Cables on our platform cart run under the frame's beams and need something to lie in. Design one support; each cart has twelve, which makes 1,440 a year.

It hangs from the flat underside of a 100 mm wide steel beam, a hollow section with 5 mm walls and corners rounded to 7.5 mm, and the cables pass through it along the beam. They are 4 to 11 mm thick. Together they fill a band up to 60 mm wide, and the lowest lies 88 mm below the beam. Below that there is free room down to 150 mm.

The cables weigh only a kilogram or two at each support, but someone may tug at them with 100 N while pulling in another. Their jackets rub on the support as the cart shakes, so it must not have edges. It is fitted before the frame is painted and never comes off.

Round wire has no edge to cut a jacket, and at this number a bent piece with no holes or screws is the least work. I use 6 mm S235 wire, bent twice into a U and welded to the beam by its two ends before painting.

Between the legs it is 64 mm clear, for a 60 mm band. The legs stand 76 mm apart over their outsides, which leaves 12 mm of beam on each side. The rounded corners take 7.5 mm of that, and the 4.5 mm of flat is enough for a 3 mm fillet weld. The inside of the bottom is 89 mm below the beam, just under the lowest cable, and the whole hoop reaches 95 mm.

A 100 N tug straight down on the middle of the bottom gives 100 x 70 / 4 = 1,750 N·mm. On 21 mm³ that is 83 MPa. A cable that is being pulled in drags the hoop along the beam, which is worse: each leg bends at its weld with 50 x 92 = 4,600 N·mm, or 219 MPa. S235 yields at 235 MPa, so the hoop springs back, but with little to spare. A cable beside one leg puts up to 90 N on that leg, or 8,280 N·mm. That can leave it slightly bent, but stays short of the 6³ / 6 x 235 = 8,460 N·mm at which it folds. The bends have a 9 mm radius on the centre line, so the outer cables lie against a curve.

The part in CadQuery (millimetres):

```python
"""Cable hoop, drawn lying flat: its two ends are at y = 0, on the beam's underside, +y points down from the beam and z runs along it."""

import cadquery as cq

HOOP_D = 6
HOOP_W = 70
HOOP_H = 92
HOOP_R = 9
d = HOOP_D
width = HOOP_W
height = HOOP_H
radius = HOOP_R

path = (
    cq.Workplane("XY")
    .moveTo(-width / 2, 0)
    .lineTo(-width / 2, height - radius)
    .tangentArcPoint((-width / 2 + radius, height), relative=False)
    .lineTo(width / 2 - radius, height)
    .tangentArcPoint((width / 2, height - radius), relative=False)
    .lineTo(width / 2, 0)
)

bow = cq.Workplane("ZX", origin=(-width / 2, 0, 0)).circle(d / 2).sweep(path)

result = bow
```
